A rod antenna hangs below a drone's arm, and something has to hold its socket there.

- Datum: the arm's flat lower face, at the centre of a 12 mm hole through its 1 mm wall; Z points down. The arm is a square carbon tube 24 mm wide, with 2.5 mm corners.
- The socket is an SMA bulkhead jack: 8 mm hexagon flange 2.5 mm thick, thread 6.35 mm, 10 mm long. Its cable comes from inside the arm.
- Its nut is 8 mm across flats and 2 mm high.
- The antenna screws on by hand. It is 86 mm long, 9.5 mm thick at its root and weighs 7 g.
- The jack must not turn while nut or antenna is tightened.
- Landings reach five times gravity. Outdoors, rain.
- Yearly need: 800.

The load is tiny, 0.007 kg x 9.81 x 5 = 0.34 N, so the shape follows the jack. It has a hollow body with a hexagon pocket inside, which sintered PA12 gives without tooling.

A flange of 42 x 18.5 mm is bonded to the flat of the tube, and an 11.4 mm spigot centres it in the hole. The jack goes in from the flange's side through a 9.5 mm bore, just over its 9.24 mm corners. It lands in a pocket 8.4 mm across flats and 3 mm deep, which stops it from turning.

The wall under the nut is 2 mm. A 12 mm recess, 2.5 mm deep, takes the nut and lets the antenna's root cover the thread. It leaves only 1.4 mm round the nut's corners, so a thin-walled socket is needed. The 18 mm body is hollowed to 15 mm to save weight.

CAD program (CadQuery, mm):

```python
"""Antenna mount. Its origin lies on the tube's face, and +Z points away from the tube."""

import cadquery as cq

TUBE_WALL = 1
PORT_D = 12
PORT_BORE = 9.5
MOUNT_LENGTH, MOUNT_WIDTH, MOUNT_FLANGE, MOUNT_D, MOUNT_HEIGHT = 42, 18, 2.5, 18, 20
SMA_THREAD = 6.35
SMA_HEX = 8
SMA_WALL = 2
SMA_NUT = 2
PRINT_PLAY = 0.3  # on each side, where a sintered piece fits into another


def post(d, z):
    """A round post of diameter d about Z, between two heights."""
    return cq.Workplane("XY", origin=(0, 0, z[0])).circle(d / 2).extrude(z[1] - z[0])


def turned(points):
    """A solid of revolution about Z from (radius, z) corners."""
    return cq.Workplane("XZ").polyline(points).close().revolve(360, (0, 0, 0), (0, 1, 0))


floor = MOUNT_HEIGHT - SMA_NUT - 0.5 - SMA_WALL

flange = (
    cq.Workplane("XY")
    .box(MOUNT_LENGTH, MOUNT_WIDTH + 0.5, MOUNT_FLANGE, centered=(True, True, False))
    .edges("|Z")
    .fillet(3)
)
body = turned([(0, 0), (MOUNT_D / 2, 0), (MOUNT_D / 2, MOUNT_HEIGHT - 3), (MOUNT_D / 2 - 2, MOUNT_HEIGHT), (0, MOUNT_HEIGHT)])
hex_pocket = (
    cq.Workplane("XY", origin=(0, 0, floor - 3))
    .polygon(6, SMA_HEX + 0.4, circumscribed=True)
    .extrude(3)
    .rotate((0, 0, 0), (0, 0, 1), 30)
)

result = (
    flange.union(body)
    .union(post(PORT_D - 2 * PRINT_PLAY, (-TUBE_WALL, 0)))
    .cut(post(PORT_BORE, (-TUBE_WALL, floor - 3)))
    .cut(post(MOUNT_D - 3, (MOUNT_FLANGE, floor - 3)))
    .cut(hex_pocket)
    .cut(post(SMA_THREAD + 0.45, (0, MOUNT_HEIGHT)))
    .cut(post(12, (floor + SMA_WALL, MOUNT_HEIGHT)))
)
```
